Carries a vehicle's upright traction motor and houses its spur gears, under the axle housing. Origin: bevel shaft's axis, in the joint with the cover below; x forward.

- Shafts at x 0, −88.5 and −140 (motor). Gears 93, 88 and 19 mm across; the two wheels reach 16 mm up.
- Bevel shaft: 40 mm taper cup, back 15 mm up, fitted from above.
- Idler: 35 × 11 ball bearing from 15 mm up, fitted from below.
- Motor: 130 mm square, face 49 mm up, spigot 110 × 6, M8 on 145 mm at 45°; shaft seal 35 × 7.
- Housing: 29 mm up, on a 0.5 mm shim, M8 at (±46, ±41), dowels at (57, −45), (−57, 45).
- Cover: M6 at (−178, ±42), (−130, ±43), (55, ±22); dowels at (−174, 0), (55, 0).
- Tyres at y ±69.5.
- Oil from the housing floods the gears; none may reach the motor.
- Light; 300 a year.

All the seats open straight up or down, so the case can be milled from plate in 6061-T6. At 300 a year that spares a die, and aluminium keeps it light.

The body is 104 mm wide. Round rooms of 95 mm leave 1 mm beside the largest gear and 4.5 mm of wall. The room is 17.5 mm high, 1.5 mm above the wheels. Bosses of 48 mm reach down from its roof to carry the bearings.

The motor stands on a 130 mm square seat, 14 mm thick, which clears each tyre by 4.5 mm. Its seal sits just above the flooded room. Over the seal is a dry well with a 5 mm weep hole, so oil that passes the lip shows outside before it reaches the motor. Two 8 mm holes through the roof let oil down and air up.

The dowel holes are tight here, so the pins stay when cover or housing comes off.

The model, in CadQuery:

```python
"""Gearcase."""

import math
import cadquery as cq

GEARCASE_Z = 40
HOUSING_Z = 69
MOTOR_Z = 89
LEAD = 0.5  # lead-in chamfer
CUP_GRIP = 0.03
PITCH = {3: 0.5, 4: 0.7, 5: 0.8, 6: 1, 8: 1.25, 10: 1, 12: 1.75}
CLEAR = {3: 3.4, 4: 4.5, 5: 5.5, 6: 6.6, 8: 9}
CORE = {3: 2.5, 4: 3.3, 5: 4.2, 6: 5, 8: 6.8, 10: 9, 12: 10.2}
DOWEL_D = 6
DOWEL_HOLE = 10
DOWEL_TIGHT = DOWEL_D - 0.03  # reamed in the piece that keeps the dowel
SHIM_T = 0.5  # between this case and the housing; chosen at assembly from 0.2 to 0.9, and changed with the bearings left in place
SPUR_M = 1
MOTOR_TEETH = 17
IDLER_TEETH = 86
SPUR_TEETH = 91
IDLER_X = -SPUR_M * (SPUR_TEETH + IDLER_TEETH) / 2
MOTOR_X = IDLER_X - SPUR_M * (IDLER_TEETH + MOTOR_TEETH) / 2
HOUSING_X = (-72, 64)
HOUSING_W = 104
FOOT_SCREWS = [(x, y) for x in (-46, 46) for y in (-41, 41)]
FOOT_DOWELS = [(57, -45), (-57, 45)]
CASE_X, CASE_R, SEAT_T, SEAT_R = -189, 5, 14, 12
GEAR_ROOM_D, PINION_ROOM_D, GEAR_ROOM_H = 95, 40, 17.5
HUB_Z = 43
HUB_L = 12
NEST_D, NEST_Z = 48, (45, 52.5)  # the bearings' bosses in the cover and in the case
UPPER_Z = 55
UPPER_MOUTH = 34
RELIEF_D, RELIEF_H, IDLER_FLOAT = 26, 1, 0.3
VENT_D, VENT_AT = 8, [(-35, -20), (-35, 20)]  # through the gear room's roof: oil runs down, and air rises to the breather
WEEP_D, WEEP_Z = 5, 69  # drains the dry well over the motor's seal to the left side
COVER_SCREWS = [(x, y * side) for x, y in ((-178, 42), (-130, 43), (55, 22)) for side in (-1, 1)]
COVER_DOWELS, COVER_DEPTH = [(-174, 0), (55, 0)], 14
TRACTION = dict(frame=130, spigot=(110, 6), circle=145)
BALL_BEARING = (15, 35, 11)
TAPER = {"30203": dict(bore=17, od=40, t=13.25)}
MOTOR_SEAL = (22, 35, 7)
IDLER_BORE = BALL_BEARING[1]  # H7, so that the idler floats and the cover slips off
UPPER_BORE = TAPER["30203"]["od"] - CUP_GRIP


def polar(r, angle):
    return r * math.cos(math.radians(angle)), r * math.sin(math.radians(angle))


def spaced(r, count, first=0):
    return [polar(r, first + 360 * k / count) for k in range(count)]


def hole(d, depth, lead=0):
    """A hole down from the origin, as a solid to cut away."""
    r = d / 2
    mouth = [(r + lead, 0), (r, -lead)] if lead else [(r, 0)]
    return cq.Workplane("XZ").polyline([(0, 0), *mouth, (r, -depth), (0, -depth)]).close().revolve()


def tapped(d, depth):
    """A blind thread, drilled two pitches deeper."""
    return hole(CORE[d], depth + 2 * PITCH[d]).union(hole(d, depth))


def pilot_drill(d):
    """The stock drill that goes before a reamer."""
    return round(d - 0.22, 1)


def dowel_hole(d, depth=DOWEL_HOLE):
    return hole(pilot_drill(d), depth + 1).union(hole(d, depth, 0.3))


def on(points, z, tool, flip=False):
    """Copies of a tool on a level face; flip for one that looks down."""
    if flip:
        tool = tool.rotate((0, 0, 0), (1, 0, 0), 180)
    shape = tool.val()
    return cq.Workplane("XY", origin=(0, 0, z)).pushPoints(points).eachpoint(lambda at: shape.moved(at), True)


CASE_H, SEAT_H = HOUSING_Z - SHIM_T - GEARCASE_Z, MOTOR_Z - GEARCASE_Z
SEAT_FRONT = MOTOR_X + TRACTION["frame"] / 2
HUB_BOTTOM = HUB_Z - GEARCASE_Z
HUB_TOP = HUB_BOTTOM + HUB_L
IDLER_FLOOR = HUB_TOP + BALL_BEARING[2] + IDLER_FLOAT
NEST_UNDER, UPPER_BACK, WEEP_H = (z - GEARCASE_Z for z in (NEST_Z[1], UPPER_Z, WEEP_Z))
SHAFTS, SEAL_BACK = [(0, 0), (IDLER_X, 0)], GEAR_ROOM_H + MOTOR_SEAL[2] + 0.5  # the seal's lip lies just over the roof of the flooded gear room
MOTOR_SCREWS = [(MOTOR_X + x, y) for x, y in spaced(TRACTION["circle"] / 2, 4, 45)]
SPIGOT_DEPTH = TRACTION["spigot"][1] + 0.5


def gear_room():
    room = cq.Workplane("XY").circle(GEAR_ROOM_D / 2).extrude(GEAR_ROOM_H)
    for x, d in ((IDLER_X, GEAR_ROOM_D), (MOTOR_X, PINION_ROOM_D)):
        room = room.union(cq.Workplane("XY").center(x, 0).circle(d / 2).extrude(GEAR_ROOM_H))
    return room.edges("|Z").filter(lambda e: abs(e.Center().y) > 1).fillet(3)


case = (
    cq.Workplane("XY")
    .center((CASE_X + HOUSING_X[1]) / 2, 0)
    .rect(HOUSING_X[1] - CASE_X, HOUSING_W)
    .extrude(SEAT_H - SEAT_T)
    .edges("|Z")
    .fillet(CASE_R)
)
case = case.cut(
    cq.Workplane("XY", origin=(SEAT_FRONT, 0, CASE_H)).box(-CASE_X, HOUSING_W, SEAT_H, centered=(False, True, False))
)
seat = (
    cq.Workplane("XY", origin=(MOTOR_X, 0, SEAT_H - SEAT_T))
    .rect(TRACTION["frame"], TRACTION["frame"])
    .extrude(SEAT_T)
    .edges("|Z")
    .fillet(SEAT_R)
)
nests = (
    cq.Workplane("XY", origin=(0, 0, NEST_UNDER))
    .pushPoints(SHAFTS)
    .circle(NEST_D / 2)
    .extrude(GEAR_ROOM_H - NEST_UNDER)
)
case = case.union(seat).cut(gear_room()).union(nests)

# bearings, motor and seal
case = (
    case.cut(on([(0, 0)], CASE_H, hole(UPPER_BORE, CASE_H - UPPER_BACK, LEAD)))
    .cut(on([(0, 0)], CASE_H, hole(UPPER_MOUTH, CASE_H)))
    .cut(on([(IDLER_X, 0)], NEST_UNDER, hole(IDLER_BORE, IDLER_FLOOR - NEST_UNDER, LEAD), True))
    .cut(on([(IDLER_X, 0)], NEST_UNDER, hole(RELIEF_D, IDLER_FLOOR + RELIEF_H - NEST_UNDER), True))
    .cut(on([(MOTOR_X, 0)], SEAT_H, hole(TRACTION["spigot"][0], SPIGOT_DEPTH, LEAD)))
    .cut(on([(MOTOR_X, 0)], SEAT_H, hole(RELIEF_D, SEAT_H)))
    .cut(on([(MOTOR_X, 0)], GEAR_ROOM_H, hole(MOTOR_SEAL[1], SEAL_BACK - GEAR_ROOM_H, LEAD), True))
)

# weep, vents, screws and dowels
weep = cq.Workplane("XZ", origin=(MOTOR_X, 0, WEEP_H)).circle(WEEP_D / 2).extrude(-HOUSING_W / 2)
case = (
    case.cut(weep)
    .cut(on(VENT_AT, CASE_H, hole(VENT_D, CASE_H)))
    .cut(on(MOTOR_SCREWS, SEAT_H, tapped(8, SEAT_T)))
    .cut(on(FOOT_SCREWS, CASE_H, hole(CLEAR[8], CASE_H)))
    .cut(on(FOOT_DOWELS, CASE_H, dowel_hole(DOWEL_TIGHT)))
    .cut(on(COVER_SCREWS, 0, tapped(6, COVER_DEPTH), True))
    .cut(on(COVER_DOWELS, 0, dowel_hole(DOWEL_TIGHT), True))
)

result = case
```
